On a dry starting autotransformer, a 5 mm insulating bar lies above the front of each coil and carries two leads, which are pressed down onto it. I need the packing that holds the bar up beside each lead.

Measure x from the coil's centre line, y forward from the core's centre, and z from the top of the winding.

- The bar's underside is at z = 9 and covers y = 61 to 90, notched back to y = 75 where the leads rise.
- The leads cross it at x = ±31, each pressing with 335 N. The cleat that presses them down covers y = 61 to 81.
- A central support already fills x = -13 to 13.
- Near the centre line, one winding section lies at y = 79 to 84 and the next starts at y = 90. Both curve back slightly further out. The 6 mm between them is an air duct, open to about x = ±45, and must not be shut off.
- The coil's outer wrap begins at about y = 95.

The winding may reach 130 °C, and the packing touches its insulation. The unit is varnished and baked. Two go on each of three coils: 3,600 pieces a year.

This is a plain block, 14 x 12 x 9 mm, sawn from pultruded glass-fibre bar. That material insulates, stays stiff at the winding's temperature and goes through the varnish oven. With no holes or steps, it needs only saw cuts. Varnish holds it on the winding.

The 9 mm height fills the space between winding and bar. Without the block, each lead would press 18 mm outside the central support and bend the thin bar. Standing at x = 14 to 28, the block brings the support to within 3 mm of the lead's centre line, and stays 1 mm clear of the central one.

The 12 mm length runs from y = 79 to 91. It bridges the 6 mm duct and rests on both sections. It covers about 95 mm² of them, so 335 N spread evenly would press their insulation with 3.5 MPa. But the cleat ends at y = 81, so the load comes down at the block's rear edge, and nearly all of it on the inner section. About 64 mm² of that section lies under the block, so 335 N presses its insulation with 5.2 MPa on average, and with more at the edge.

The 14 mm width leaves the duct open from x = 28 outwards, where the warm air escapes.

The part in OpenSCAD (millimetres):

```openscad
// Front block. The origin is the centre of its underside, which stands at
// x = 21 or -21, y = 85, z = 0 in the brief's measure; +y points forward.

$fn = 96;

LIMB = 65;  // width of limbs and lower yoke, for 1.67 T
CORE_Z = 4;
WINDOW_Z = CORE_Z + LIMB;
END_BOARD_T = 2;
COIL_Z = WINDOW_Z + END_BOARD_T;
COIL_H = 162;
MARGIN = 6;  // former and wrap stand free at each end of the winding, for 7.5 of creepage
WINDING_Z = COIL_Z + MARGIN;
WINDING_H = COIL_H - 2 * MARGIN;
WINDING_TOP = WINDING_Z + WINDING_H;
BOARD_TOP = 241;
BOARD_T = 5;
BOARD_Z = BOARD_TOP - BOARD_T;
PACKING_W = 14;
PACKING_L = 12;
w = PACKING_W;
d = PACKING_L;
h = BOARD_Z - WINDING_TOP;

translate([-w / 2, -d / 2, 0])
    cube([w, d, h]);
```
